- Joins a valve's shaft to a gearmotor's shaft in line with it, and carries the pin that stops their turn at both ends.
- Datum: the rear face of the valve's bracket; distances run towards the motor.
- Shafts: both 6 mm with a 0.5 mm flat, flats on the same side. The valve's ends at 11.5 mm. The motor's ends at 13 mm and comes from a plate at 30 mm.
- Stop pin: hardened, 4 m6 × 30, radial, its axis at 22 mm. It strikes posts at 31 mm radius and stands 120° clockwise of the flats, seen from the motor.
- Room: screw heads on the bracket begin at 16 mm radius and stand 2.4 mm high.
- Torque: 1.15 N m rated, 2.3 N m peak, also against the stops.
- It is tightened from the side of the flats.
- 300 a year.

Both shafts are 6 mm, so one through bore of 6.02 mm lines them up. I turn and ream it in 6061-T6 and drill the cross holes in a jig.

The length is 24 mm, from 1.5 mm off the bracket to 4.5 mm short of the motor's plate. Each shaft gets one M4 set screw on its flat, 5 and 15.5 mm from the valve end.

The diameter follows from the pin. At 2.3 N m it meets a post with 2.3 / 0.031 = 74 N, and that tries to lever it out of its seat. With 20 mm outside, the pin sits 6.8 mm deep and still ends just clear of the motor's shaft. The seat sees about 74 × 24.4 / (4 × 6.8² / 6) + 74 / (4 × 6.8) = 61 MPa, which the aluminium bears. The hole is 3.97 mm for a press fit. It lies 120° away from the set screws, so they don't weaken the wall together.

The model, in OpenSCAD:

```openscad
// Valve coupling. z = 0 is its valve end, 1.5 mm from the bracket's rear face; z runs towards the motor, and the flats face -x.

$fn = 96;

VALVE_TURN = 60;
COUPLING_D = 20;
COUPLING_L = 24;
COUPLING_BORE = 6.02;
COUPLING_SCREWS = [5, 15.5];
COUPLING_SCREW_HOLE = 4;
COUPLING_PIN = 20.5;
COUPLING_CHAMFER = 0.5;
LEAD_IN = 0.4;
PIN_SEAT = 3.97;
RIGHT = [0, 90, 0];
LEFT = [0, -90, 0];
eps = 0.01;

module body() {
    r = COUPLING_D / 2;
    bore = COUPLING_BORE / 2;
    rotate_extrude()
        polygon([
            [bore + LEAD_IN, 0],
            [r - COUPLING_CHAMFER, 0],
            [r, COUPLING_CHAMFER],
            [r, COUPLING_L - COUPLING_CHAMFER],
            [r - COUPLING_CHAMFER, COUPLING_L],
            [bore + LEAD_IN, COUPLING_L],
            [bore, COUPLING_L - LEAD_IN],
            [bore, LEAD_IN]
        ]);
}

// A hole from the axis out through one side.
module side_hole(d, z, direction) {
    translate([0, 0, z])
        rotate(direction)
            cylinder(d = d, h = COUPLING_D / 2 + eps);
}

difference() {
    body();
    for (z = COUPLING_SCREWS)
        side_hole(COUPLING_SCREW_HOLE, z, LEFT);
    rotate([0, 0, 90 - VALVE_TURN / 2])
        side_hole(PIN_SEAT, COUPLING_PIN, RIGHT);
}
```
